This carries most of the electrical gear of a small machine, 5.6 kg, upright at the back of its cabinet. Datum: the middle of the plate, x right, y up.

- It is screwed with M6 to two horizontal slotted rails, 40 mm wide, centred at y = ±190. Posts stand at x = ±435; floor and deck leave y = -208 to 210.
- Device rail: M4 at x = -370, 0, 370, y = 105.
- Wiring duct: M4 at x = -370, 10, 370, y = 0.
- Servo drive: M4 at x = 264, 336, y = -120.
- Two stepper drivers: M4 at x = -122, 2, 38, 162, y = -88.
- Main earth: M5 at x = 385, y = -150.

The gear's weight acts about 60 mm in front. Once the plate is in, devices are changed from the front only. The surface must conduct to earth. Twenty a year.

A flat plate does this without folds: 840 x 410 mm, laser-cut from 3 mm galvanised steel. The bare zinc conducts, so the earth screw needs no scraped paint.

The width leaves 15 mm to each post. The height overlaps both rails by 35 mm, so four 6.6 mm holes at x = ±400, y = ±190 fix it straight to them. The gear's moment is 55 N x 60 mm = 3.3 N m; across a 840 x 3 mm section that is under 3 MPa.

Since devices are changed from the front, loose nuts are out. Twelve 5.4 mm holes take self-clinching M4 nuts and one 6.4 mm hole takes an M5. They are pressed in from the rear, so every device can be changed from the front. The corners have a 5 mm radius.

The model, in CadQuery:

```python
"""Control plate."""

import cadquery as cq

CLEARANCE = {3: 3.4, 4: 4.5, 5: 5.5, 6: 6.6, 8: 9}

PROFILE = 40
FRAME_Z = (100, 520)
HALF = PROFILE / 2
MID_Z = sum(FRAME_Z) / 2
RAIL_Z = (FRAME_Z[0] + HALF, FRAME_Z[1] - HALF)
BACK_T = 3
CLINCH = {4: (5.4, 7.9), 5: (6.4, 8.7)}  # shank and body of a self-clinching nut
BACK_PLATE = (840, 410)
DIN_Y = 105
DUCT_Y = 0
DIN_BOLTS = [(x, DIN_Y) for x in (-370, 0, 370)]
DUCT_BOLTS = [(x, DUCT_Y) for x in (-370, 10, 370)]
ON_PLATE = {"Servo drive": ((300,), 60, 140, 130), "Stepper driver": ((100, -60), 112, 76, 34)}  # x, width, height, depth
LOW_ROW_Y = -50  # top of the lower row


def lug_bolts(name):
    places, width, height, _ = ON_PLATE[name]
    return [(x + side * (width / 2 + 6), LOW_ROW_Y - height / 2) for x in places for side in (-1, 1)]


CONTROL_NUTS = DIN_BOLTS + DUCT_BOLTS + [spot for name in ON_PLATE for spot in lug_bolts(name)]
MAIN_EARTH = (385, -150)

result = (
    cq.Workplane("XY")
    .rect(*BACK_PLATE)
    .extrude(-BACK_T)
    .edges("|Z")
    .fillet(5)
    .faces(">Z")
    .workplane(origin=(0, 0, 0))
    .tag("front")
    .rarray(2 * 400, 2 * (RAIL_Z[1] - MID_Z), 2, 2)
    .hole(CLEARANCE[6])
    .workplaneFromTagged("front")
    .pushPoints([MAIN_EARTH])
    .hole(CLINCH[5][0])
    .workplaneFromTagged("front")
    .pushPoints(CONTROL_NUTS)
    .hole(CLINCH[4][0])
)
```
